A guitarist flicks a pickup selector mid-song by this fingertip grip, one on each of 3,000 guitars a year. Measured from the lever's pivot, the barbed steel blade is 4.5 × 1.2 mm, ends 30 mm out, and swings 30° each way in the direction of its width, through a slot in a panel whose top lies 16.4 mm out. The grip must clear the panel at both ends of the swing, stay on without a fastener, and be comfortable under a sweaty finger.

Clearance at full swing shapes the foot. The tip starts 21.5 mm from the pivot and is 7 mm across there. At 30° its lower corner is 21.5 cos 30° − 3.5 sin 30° = 16.9 mm from the pivot along the panel's normal, which is 0.5 mm above the panel. A foot as wide as the grip, 9.5 mm, would touch.

From that foot it widens to 9.5 mm, so a finger catches it from either side, and the 12 mm tall body ends in a 3 mm rounding with no edge to feel.

The socket is 8.5 mm deep and 0.1 mm smaller than the blade each way. ABS gives enough to be pushed on, and the blade's barbs then bite and hold it, even as the plastic's own grip relaxes with time.

It is moulded in one piece. The outside narrows both ways from its widest ring, so the mould can part there, and the blade's socket is formed by a core from below.

CAD program (FreeCAD, mm):

```python
"""Switch tip. z = 0 is its foot, 21.5 mm out from the lever's pivot, and z points away from the pivot."""

import FreeCAD as App
import Part
from FreeCAD import Vector

BLADE = (4.5, 1.2)
TIP_H = 12
TIP_D0 = 7
TIP_D1 = 9.5
TIP_SOCKET = 8.5


def turned(*points):
    """A round piece from its half section, as (radius, z)."""
    outline = [Vector(r, 0, z) for r, z in points]
    section = Part.Face(Part.makePolygon(outline + outline[:1]))
    return section.revolve(Vector(0, 0, 0), Vector(0, 0, 1), 360)


tip = turned(
    (0, 0),
    (TIP_D0 / 2, 0),
    (TIP_D1 / 2, TIP_SOCKET - 2),
    (TIP_D1 / 2, TIP_SOCKET),
    (TIP_D1 / 2 - 0.3, TIP_H),
    (0, TIP_H),
)
top_edges = [e for e in tip.Edges if e.BoundBox.ZMin > TIP_H - 0.01]
tip = tip.makeFillet(3, top_edges)

socket = Part.makeBox(
    BLADE[0] - 0.1,
    BLADE[1] - 0.1,
    TIP_SOCKET,
    Vector(-(BLADE[0] - 0.1) / 2, -(BLADE[1] - 0.1) / 2, 0),
)
tip = tip.cut(socket)

result = tip
Part.show(result)
```
